- Front tyre of a 0.25 kg indoor toy car that steers hard and rams things at 1.6 m/s. It must grip smooth floors without marking them.
- Datum: the wheel's outer face, depth measured inward along the axle.
- Rim: 32.6 mm across from the face to 1.8 mm deep, then a barrel of 37.2 mm from 2.3 mm deep, tapering to 37.0 at 13.0 mm. The barrel ends at 13.5 mm, with its edge bevelled.
- Axle height 20.2 mm above the floor.
- The wheel well leaves a radius of 21.9 mm, from 1 mm outside the face to 16 mm deep.
- Load about 0.6 N a wheel, plus sideways scrub. It must stay on without glue.
- 200,000 a year.

Grip and staying on both ask for something soft, so I choose TPE. It is injection moulded like any plastic and needs no curing.

The tyre is moulded 40.4 mm across and 15 mm wide. Its bore is 2.2 % under the barrel, so it sits stretched and doesn't creep. On the rim it grows to about 41.1 mm across. That lifts the axle some 0.35 mm above its 20.2 mm and leaves about 1.3 mm free in the wheel well. So the axle height is missed as drawn: the tread must be moulded about 39.7 mm across, over the same bore, to come out at 40.4 mm on the rim. The rear tyres grow about as much and must be cut down likewise, so that the car stays level. A 1.8 mm sidewall covers the barrel's front shoulder, and a bead 1.4 mm wide hooks behind its rear end; together they keep the tyre from walking off sideways. Both are undercuts in the mould, but the material is soft enough to be pulled off the core.

The tread has 35 slots on each side, 1 mm wide and 0.6 mm deep, offset by half a pitch. They run straight along the axle, so the mould, parted round the middle, opens without slides. Between the two rows a 1.2 mm band stays whole. Two shallow grooves run round the tread. They lie across the mould's draw, so they are undercuts too, but only 0.3 mm deep: the soft tread gives way as the mould's ridges pull out over it.

The model, in CadQuery:

```python
"""Front tyre. Its axis is z; the outer face lies at z = 0, and depth runs toward -z."""

import math
import cadquery as cq

FRONT_R = 20.2
FRONT_WIDTH = 15
FRONT_RIM_R = 16.3
TREAD, SHOULDER, SIDEWALL, BEAD = 1.6, 2.4, 1.8, 1.4
STRETCH = 0.022  # a tyre's bore is so much under its rim
SIPE_PITCH = 3.6

r = FRONT_R
width = FRONT_WIDTH
rim_r = FRONT_RIM_R

seat, k = (r - TREAD) * (1 - STRETCH), SHOULDER * (1 - math.sqrt(0.5))
rib_lines = [
    p
    for z in (-width / 2 + 2.6, -width / 2 - 2.6)
    for p in ((r, z + 0.4), (r - 0.3, z + 0.25), (r - 0.3, z - 0.25), (r, z - 0.4))
]
count = round(2 * math.pi * r / SIPE_PITCH)

section = (
    cq.Workplane("YZ")
    .moveTo(rim_r, 0)
    .lineTo(r - SHOULDER, 0)
    .threePointArc((r - k, -k), (r, -SHOULDER))
)
for p in rib_lines:
    section = section.lineTo(*p)
part = (
    section.lineTo(r, SHOULDER - width)
    .threePointArc((r - k, k - width), (r - SHOULDER, -width))
    .lineTo(seat - 0.8, -width)
    .lineTo(seat - 0.8, BEAD - width)
    .lineTo(seat, BEAD + 0.6 - width)
    .lineTo(seat, -SIDEWALL - 0.5)
    .lineTo(seat - 0.5, -SIDEWALL)
    .lineTo(rim_r, -SIDEWALL)
    .close()
    .revolve(360, (0, 0, 0), (0, 1, 0))
)

# straight, so that the mould draws along the axle
for shift, gap, depth in ((0, 0.6, width / 2 + 0.4), (0.5, -0.6, -width / 2 - 0.4)):
    sipes = (
        cq.Workplane("XY", origin=(0, 0, -width / 2 + gap))
        .polarArray(r + 0.2, 360 * shift / count, 360, count)
        .rect(1.6, 1)
        .extrude(depth)
    )
    part = part.cut(sipes)

result = part
```
